A folding drone needs propeller blades for its clockwise rotors (seen from above). Each swings on its own pivot and is thrown straight out by the spin.

- Pivot: a boss 3.6 mm across, 6 mm from the rotor's axis, between two faces 3.4 mm apart.
- A stop post beside the pivot has its face 4.2 mm from the pivot's axis.
- Rotor diameter: 165 mm.
- Speed: about 6,400 rpm hovering, 9,500 rpm at most.
- Thrust: 1.1 N a blade at full speed, with as little power as possible in the hover.
- It may strike fingers or branches, so no knife edges.
- A crashed blade is replaced singly.
- Quantity: 200,000 a year.

From the pivot the blade reaches 76.5 mm, which gives the 165 mm rotor. It is moulded in PA6-GF30, stiff enough to keep its twist under thrust and cheap enough to replace.

The root is an eye 7.5 mm across and 3.2 mm thick, which clears the stop post by about 0.4 mm and has 0.2 mm of play between the faces. At full speed a 1.7 g blade pulls about 62 N; beside the bore the eye has 11.7 mm², so the stress is about 5 MPa.

The chord is widest, 19.6 mm, 19 mm out from the pivot, and narrows toward a rounded tip. The blade's angle falls from 18° there to 7° at the tip, because the outer part moves faster and needs less for the same advance.

Thickness goes from 1.5 mm to about 1 mm, which keeps the mass near the root. Both edges are left 0.7 mm thick, so that they are no knife edges. They can still cut a finger: at full speed the tip moves at 82 m/s, so hands must stay clear of a turning rotor.

The model, in CadQuery:

```python
"""CW blade."""

import cadquery as cq

PIVOT_D = 3.6
EYE_R = 3.75
EYE_THICK = 3.2
BLADE_LENGTH, BLADE_TIP_R, BLADE_LAND = 76.5, 3.8, 0.7
BLADE = (  # along, leading edge, trailing edge, their heights, thickness, camber
    (1.8, -2.6, 2.6, 0, 0, 2.8, 0),
    (5.5, -3.8, 3.8, 0.3, -0.2, 2.5, 0.1),
    (10, -5.9, 6.2, 1.6, -1.1, 1.9, 0.4),
    (14.5, -6.9, 9.6, 2.1, -3.1, 1.6, 0.8),
    (19, -7.3, 11.3, 2.2, -4, 1.5, 1),
    (26, -7.5, 10.7, 2.2, -3.2, 1.4, 1),
    (38, -7.4, 8.7, 2.1, -1.8, 1.3, 0.8),
    (51, -6.7, 6.5, 2.3, -0.3, 1.15, 0.6),
    (64, -5.5, 4.6, 2.6, 1, 1.05, 0.4),
    (78, -3.9, 2.7, 3, 2.2, 0.95, 0.25),
)


def bore(d, low, high):
    """A straight hole between two heights."""
    return cq.Workplane("XY", origin=(0, 0, low)).circle(d / 2).extrude(high - low)


def blade_rows(count=25):
    """The blade's sections at even steps, on curves that pass through the given ones and never overshoot them."""
    rates = [[(v - u) / (b[0] - a[0]) for u, v in zip(a, b)] for a, b in zip(BLADE, BLADE[1:])]
    slopes = [rates[0], *([2 * p * q / (p + q) if p * q > 0 else 0 for p, q in zip(a, b)] for a, b in zip(rates, rates[1:])), rates[-1]]
    rows = []
    for i in range(count):
        along = BLADE[0][0] + (BLADE[-1][0] - BLADE[0][0]) * i / (count - 1)
        k = sum(row[0] < along for row in BLADE[1:-1])
        step = BLADE[k + 1][0] - BLADE[k][0]
        t = (along - BLADE[k][0]) / step
        rows.append([a + (b - a) * t * t * (3 - 2 * t) + step * t * (1 - t) * (p * (1 - t) - q * t) for a, b, p, q in zip(BLADE[k], BLADE[k + 1], slopes[k], slopes[k + 1])])
    return rows


def camber_line(row, lift=0):
    """Points from a blade section's leading edge to its trailing edge: lift 1 is its back, -1 its face."""
    along, lead, trail, lead_z, trail_z, thick, camber = row
    land = max(BLADE_LAND, thick - 0.9)
    bulge = ((0, 0), (0.15, 0.7), (0.38, 1), (0.7, 0.75), (1, 0))
    return [cq.Vector(along, -(lead + (trail - lead) * t), lead_z + (trail_z - lead_z) * t + camber * full + lift * (land + (thick - land) * full) / 2) for t, full in bulge]


def chord_curve(row, lift=0):
    return cq.Edge.makeSpline(camber_line(row, lift), parameters=[0, 0.15, 0.38, 0.7, 1])


def make_ccw_blade():
    """Along x from its pivot; it turns anticlockwise seen from above."""
    sections = []
    for row in blade_rows():
        back, face = chord_curve(row, 1), chord_curve(row, -1)
        sections.append(
            cq.Wire.assembleEdges(
                [
                    back,
                    cq.Edge.makeLine(back.endPoint(), face.endPoint()),
                    face,
                    cq.Edge.makeLine(face.startPoint(), back.startPoint()),
                ]
            )
        )
    middle = -(BLADE[-1][1] + BLADE[-1][2]) / 2
    tip = cq.Workplane("XY", origin=(BLADE_LENGTH - BLADE_TIP_R, middle, -2))
    waste = tip.box(10, 14, 8, centered=(False, True, False)).cut(tip.circle(BLADE_TIP_R).extrude(8))
    return (
        cq.Workplane(obj=cq.Solid.makeLoft(sections))
        .cut(waste)
        .union(cq.Workplane("XY").cylinder(EYE_THICK, EYE_R))
        .cut(bore(PIVOT_D + 0.25, -3, 3))
    )


piece = make_ccw_blade()

result = piece.mirror("XZ")
```
